A robot's leg turns under its trunk on a servo horn that cannot take tilting. Design the ring that takes it. Datum: turning axis and the leg bracket's top face; mm.

The trunk's aluminium floor is 5.5 above the bracket. A shim, nominally 0.5, lies under your ring, and 0.1 of play must remain on top. The horn, 20 across, fills the middle. Servo screws under the floor have 3.2 heads, 0.7 high, 11.1 from the axis, and sweep past as the leg turns 20 degrees in and 45 out.

The bracket offers two screw positions inboard, 12.3 from the axis, 18 degrees either side of the inboard line. Outboard it ends 8 from the axis. There a servo, 19 thick, swings up to 35 degrees about a fore-and-aft axis 2.5 inboard and 21 below the datum.

Tilting moment: 1.03 N m. It runs dry, indoors. Quantity: 1,000 a year.

The ring slides dry on aluminium, which suits acetal, and 1,000 a year of a small round piece with bosses suits moulding.

Its height follows from the gap: 5.5 - 0.5 - 0.1 = 4.9 mm. The sliding land has to run outside the screw heads, which reach 11.1 + 1.6 = 12.7 mm from the axis. I put it between 13.5 and 15.5 mm. At its mean radius the moment becomes 1.03 N m / 14.5 mm = 71 N.

Inside the land a web stops at 4 mm, which leaves 0.3 mm under the screw heads. Below it, a hub with 0.15 mm of room round the horn and an outer skirt carry the load down without a thick section. Two bosses take tapping screws from beneath.

Outboard the underside is cut away at 35 degrees, 0.4 mm clear of the swinging servo. The land overhangs the bracket there and is only 1.7 mm thick at its outermost point, which is the spot to watch.

The model, in CadQuery:

```python
"""Thrust ring. Screwed to the hip bracket on its shim, round the yaw horn; the trunk's floor slides on its land.
Its underside lies at z = 0, which is 0.5 above the bracket's top face; +x points outboard."""

from math import cos, radians, sin, tan
import cadquery as cq

T = 1.5
M2_PILOT = 1.6
DRAFT = 1.0
NOSE, TAIL, THICK = 11, 32, 19
LENGTH, OFFSET = NOSE + TAIL, (TAIL - NOSE) / 2
LEDGE = 17
FORK = 24                    # from the middle of the yaw servo to the bracket's top face
HORN_D = 20
HIP_X = 36
HIP_DROP = 21
YAW_X = 28
HIP_ROLL = (-20, 35)
RING_SHIM, RING_PLAY = 0.5, 0.1                      # shim under the thrust ring, and the play that it leaves under the trunk
RING_HIGH, RING_WEB = FORK - LEDGE - T - RING_SHIM - RING_PLAY, (2.5, 4)
RING_HUB, RING_LAND = (HORN_D / 2 + 0.15, 11.6), (13.5, 15.5)        # radii; the land runs outside the yaw servo's screws
RING_SCREW_R, RING_SCREW_ANGLE = 12.3, 162           # inboard, beyond the sweep of those screws
RING_SCREWS = [(RING_SCREW_R * cos(radians(a)), RING_SCREW_R * sin(radians(a))) for a in (-RING_SCREW_ANGLE, RING_SCREW_ANGLE)]

# The leg's tilting moment passes as a push on the land and a pull on the centre screw: 1.03 N m over 14.5 mm is 71 N, 5 MPa in the servo's shaft.
# Outboard the land overhangs the bracket by 6.5: 15 MPa in the ring, and 12 N on each of its two screws.
(bore, hub), (inner, outer), (under, over) = RING_HUB, RING_LAND, RING_WEB
lean = over * tan(radians(DRAFT))
profile = (
    cq.Sketch()
    .polygon([(bore, over), (bore + lean, 0.4), (bore + lean + 0.4, 0), (hub - lean, 0), (hub, under), (inner, under), (inner + lean, 0),
              (outer - lean, 0), (outer, over), (outer, RING_HIGH), (inner, RING_HIGH), (inner, over), (bore, over)])
    .vertices(cq.selectors.BoxSelector((hub - 0.1, under - 0.1, -1), (inner + 0.1, under + 0.1, 1)))
    .fillet(0.4)
    .reset()
    .vertices(cq.selectors.NearestToPointSelector((inner, over, 0)))
    .fillet(0.3)
    .reset()
    .vertices(">Y")
    .fillet(0.3)
    .reset()
)
boss = cq.Solid.makeCone(1.7, 1.7 + lean, over)
bosses = cq.Workplane("XY").pushPoints(RING_SCREWS).eachpoint(lambda loc: boss.moved(loc))
pilots = cq.Workplane("XY").workplane(offset=-1).pushPoints(RING_SCREWS).circle(M2_PILOT / 2).extrude(RING_HIGH + 2)
roll_servo = (                                       # room for the roll servo at the end of its range
    cq.Workplane("XY")
    .box(2 * LENGTH, 4 * outer, THICK + 0.8)
    .rotate((0, 0, 0), (0, 1, 0), -HIP_ROLL[1])
    .translate((HIP_X - YAW_X - OFFSET, 0, -HIP_DROP - RING_SHIM))
)

result = (
    cq.Workplane("XZ")
    .placeSketch(profile)
    .revolve(360, (0, 0, 0), (0, 1, 0))
    .union(bosses)
    .cut(pilots)
    .cut(roll_servo)
)
```
